- One sheet of the stator core of an eight-pole servo motor at 6,000 rpm. The core is about 51 mm long.
- Rotor: 32 mm across, on the same axis.
- Housing: aluminium, 60 mm H7 bore, fitted hot at 180 °C; it must still grip at 92 °C.
- Winding: twelve coils, one to a tooth, each 50 turns of 0.6 mm wire, 3 mm deep toward the yoke and thinning to 1.7 mm at the tooth's tip. A flat needle 1.2 mm wide lays them from the bore. Slot insulation is 0.35 mm thick.
- Each tooth carries 0.315 mWb.
- The insulating end caps locate by pegs of 2.3 x 1.1 mm on a 28.5 mm radius, in line with teeth.
- Volume: enough sheets for 4,000 cores a year, some hundreds of thousands.

Eight poles at 6,000 rpm turn the flux at 400 Hz, so eddy losses settle the sheet: 0.35 mm M270-35A. More than half a million a year justify a progressive stamping die.

The sheet is one closed ring, which the housing can grip all round. It is 60.1 mm outside, 0.1 mm over the bore. The 33 mm bore leaves a 0.5 mm air gap.

Teeth are 4 mm wide: 0.315 mWb over 4 × 51.1 mm is 1.54 T. Their tips widen to 7 mm and leave openings of 1.6 mm at the bore, enough for the 1.2 mm needle. The yoke is 2.5 mm thick behind the slots and carries up to 0.58 of a tooth's flux, about 1.4 T. Slot corners have a 0.6 mm radius for the insulation.

The peg holes, 2.4 x 1.2 mm, lie behind the teeth, where the yoke carries least flux. All twelve teeth have one, so a sheet fits at any step of 30°.

The part in CadQuery (millimetres):

```python
"""Stator lamination."""

import math
import cadquery as cq

SLOTS = 12
SHEET = 0.35
STATOR_D = 60.1
STATOR_BORE = 33
TOOTH_W, TIP_W, TIP_X, YOKE_X, SLOT_R = 4, 7, 17.5, 26.6, 0.6  # the openings pass a flat needle 1.2 wide
PEG_X, PEG_HOLE = 28.5, (1.2, 2.4)  # behind each tooth, where the yoke carries least flux
TOOTH_STEP = 360 / SLOTS


def turned(point, turn):
    x, y = point
    c, s = math.cos(math.radians(turn)), math.sin(math.radians(turn))
    return x * c - y * s, x * s + y * c


def slope(length, degrees):
    return length * math.tan(math.radians(degrees))


def both_sides(side):
    """A line that ends on the x axis, and its mirror image."""
    return [*side, *[(x, -y) for x, y in side[-2::-1]]]


def slot_side():
    """Half a slot that lies along x: under the tooth's tip, up its flank, and along the yoke to the slot's middle."""
    half = TOOTH_STEP / 2
    return [turned((x, -y), half) for x, y in ((TIP_X, TIP_W / 2), (TIP_X, TOOTH_W / 2), (YOKE_X, TOOTH_W / 2), (YOKE_X, slope(YOKE_X, half)))]


def slot_cutter():
    """A slot along x, with its opening into the bore."""
    opening = turned((STATOR_BORE / 2 - 1.5, -TIP_W / 2), TOOTH_STEP / 2)
    return (
        cq.Workplane("XY")
        .polyline(both_sides([opening, *slot_side()]))
        .close()
        .extrude(SHEET)
        .edges("|Z")
        .edges("not <X")
        .fillet(SLOT_R)
    )


lamination = (
    cq.Workplane("XY")
    .circle(STATOR_D / 2)
    .circle(STATOR_BORE / 2)
    .polarArray(PEG_X, 0, 360, SLOTS)
    .slot2D(PEG_HOLE[1], PEG_HOLE[0], 90)
    .extrude(SHEET)
)

slot = slot_cutter()
for i in range(SLOTS):
    lamination = lamination.cut(slot.rotate((0, 0, 0), (0, 0, 1), (i + 0.5) * TOOTH_STEP))

result = lamination
```
